What the operator sees of a temperature controller is its front plate, screwed onto a steel case. Datum: centre of the front.

- The case's front is 111 mm wide and 280 mm high; its top and bottom edges are bent with a 2.4 mm outer radius.
- M3 threads in the case: x = ±48, z = -130, 0 and 130.
- Display, 51.2 x 26.2 mm, at z = 85: it ends 0.5 mm in front of the case and must not stand out of the plate.
- Three keys, 13.2 x 10.2 mm, at z = 48, x = 0 and ±19.5: they stand 6 mm in front of the case and must move freely.
- The case's own windows are about 3 mm larger and rough to look at, as are the ends of four posts at x = ±43. All are to be hidden.

The plate carries nothing; it hides and frames. So it is a flat sheet of 5052-H32, 1.21 mm thick, laser cut, with brushed edges and dark paint.

That thickness sets the display 0.7 mm behind the surface, safe from knocks, and lets the keys stand out 4.8 mm.

The windows are 52 x 27 mm and 14 x 11 mm. They leave 0.4 mm round display and keys, close enough to look fitted and free enough for the keys to move. They also cover the edges of the larger openings behind.

At 106 x 271 mm the plate stays on the flat of the case, about 2 mm short of the bends above and below, so it lies down fully. Six screws hold it, two of them at mid-height against bowing.

The part in CadQuery (millimetres):

```python
"""Controller face."""

import cadquery as cq

SIDES = (-1, 1)
CLEAR = {3: 3.4, 4: 4.5, 5: 5.5, 6: 6.6}
COVER_T = 1.21
CASE_W = 114
CASE_H = 280
FACE_SCREWS = [(s * 48, z) for s in SIDES for z in (-130, 0, 130)]
DISPLAY_Z, DISPLAY_SIZE, KEY_Z, KEY_X, KEY_SIZE = 85, (52, 27), 48, (-19.5, 0, 19.5), (14, 11)


def panel_windows():
    return (
        cq.Workplane("XZ")
        .pushPoints([(0, DISPLAY_Z)])
        .rect(*DISPLAY_SIZE)
        .extrude(COVER_T)
        .pushPoints([(x, KEY_Z) for x in KEY_X])
        .rect(*KEY_SIZE)
        .extrude(COVER_T)
        .edges("|Y")
        .fillet(1)
    )


face = (
    cq.Workplane("XZ")
    .rect(CASE_W - 8, CASE_H - 9)
    .extrude(COVER_T)
    .edges("|Y")
    .fillet(2)
    .cut(panel_windows())
    .pushPoints(FACE_SCREWS)
    .circle(CLEAR[3] / 2)
    .cutBlind(COVER_T)
)

result = face
```
